Design the upper side member of a machine's steel stand, two per machine and 240 a year. Measured along it from its middle, it lies on two 60 mm square uprights at -520 and +520 mm. Two 60 mm high cross members butt against its inner face at -248 and +287, and bring down up to 2.0 kN at one and 1.5 kN at the other. Two 40 mm square posts stand on top at -483.5 and +529.5. Sheet covers 1.5 mm thick are held to its outer face at half height by M4 screws at -312 and +328. Two latch plates, 30 mm wide, stand against the same face at -262 and +278. The same part should serve on the left and the right.

The worst bending comes with 2.0 kN on the member at -248. The near upright then carries 1.81 kN, and 272 mm away the moment is 493 N m. A 60 x 60 x 4 mm tube has a section modulus of about 14,900 mm³, so it sees 33 MPa, far below the 235 MPa of S235. It also matches the uprights in width and the cross members in height, so all the joints are plain butts.

The rail is 1,100 mm long and ends flush with the outer faces of the uprights. It is sawn from stock tube, then drilled and tapped before welding.

The 4 mm wall holds more than five turns of an M4 thread, so the covers need no nuts. Both flanks are tapped, so either may face outward and one part serves both sides.

The model, in FreeCAD:

```python
"""Top rail."""

import FreeCAD as App
import Part
from FreeCAD import Vector

DOOR_Y, DOOR_L, DOOR_GAP = 28, 662, 2
JAMB = 26
LEG_YS = (-500, 540)
BIG = 60
TUBE_WALL = 4
TUBE_R = 6
STAND_M = 4
BOTH = (-1, 1)


def middle(span):
    return sum(span) / 2


def across(span):
    return span[1] - span[0]


STAND_Y = middle(LEG_YS)
JAMB_YS = [DOOR_Y + k * (DOOR_L / 2 + DOOR_GAP - JAMB / 2) for k in BOTH]


def rounded_bar(width, height, length, r):
    bar = Part.makeBox(width, height, length, Vector(-width / 2, -height / 2, -length / 2))
    return bar.makeFillet(r, [e for e in bar.Edges if e.BoundBox.ZLength > length / 2])


def tube(width, height, length, wall=TUBE_WALL, r=TUBE_R):
    outside = rounded_bar(width, height, length, r)
    inside = rounded_bar(width - 2 * wall, height - 2 * wall, length, r - wall)
    return outside.cut(inside)


def flank_holes(part, size, zs):
    """Threads in both flanks of a tube, so that it serves on either side of the stand."""
    holes = [Part.makeCylinder(STAND_M / 2, size + 2, Vector(-size / 2 - 1, 0, z), Vector(1, 0, 0)) for z in zs]
    return part.cut(holes)


rail = tube(BIG, BIG, across(LEG_YS) + BIG)
rail = flank_holes(rail, BIG, [y - STAND_Y for y in JAMB_YS])

result = rail
Part.show(result)
```
